Please close the screw holes in a hardened guide rail, so that chips can't collect there. Each hole is a counterbore 6 mm in diameter and 6.5 mm deep from the rail's top. An M3 cap screw sits at the bottom, its head 5.5 mm across and 3 mm high. A carriage passes 0.5 mm above the rail at up to 3 m/s, so nothing may stand proud or work loose. The part is pushed in by hand at the bench, after the screw is tight. It sees grease, dust and 0 to 60 °C. One drive has 36 holes, which makes 144,000 a year.

At 144,000 a year the part has to be moulded and go in with one push. Acetal is stiff enough to hold itself in the hole and doesn't mind grease.

Above the screw's head 3.5 mm of depth is left. The plug is 3.3 mm high, so when it rests on the head its top lies 0.2 mm below the rail. The screw's head sets the depth, and the fitter has nothing to judge.

The body is 5.8 mm across and enters freely, helped by a bevel at its foot. Only a ring at the top, 6.3 mm across and 0.6 mm high, is larger than the hole. It is squeezed by 0.3 mm on diameter, which holds the plug and shuts the gap. Below the ring a cone runs down to the body, so the ring is pressed in gradually. The plug is solid behind the ring, so a squeeze of 5% makes the acetal yield, at about 65 MPa. On the ring's 11.3 mm² of wall that is 735 N, and with friction of 0.2 the push is at least 150 N, too much for a thumb 36 times per drive. The fitter needs a small hand press with a flat punch 5.5 mm across, which also follows the plug down below the rail's top until it rests on the screw. The mould parts just under the ring.

CAD program (build123d, mm):

```python
"""Rail plug."""

from build123d import *

PLUG_D = 5.8
PLUG_H = 3.3
PLUG_RING_D, PLUG_RING_H = 6.3, 0.6  # crush ring


def turned(profile):
    """A solid of revolution about Z from (radius, z) corners."""
    with BuildPart() as part:
        with BuildSketch(Plane.XZ):
            Polygon(*profile, align=None)
        revolve(axis=Axis.Z)
    return part.part


r, ring = PLUG_D / 2, PLUG_RING_D / 2

result = turned([(0, 0), (ring, 0), (ring, -PLUG_RING_H), (r, -2 * PLUG_RING_H), (r, 0.5 - PLUG_H), (r - 0.3, -PLUG_H), (0, -PLUG_H)])
```
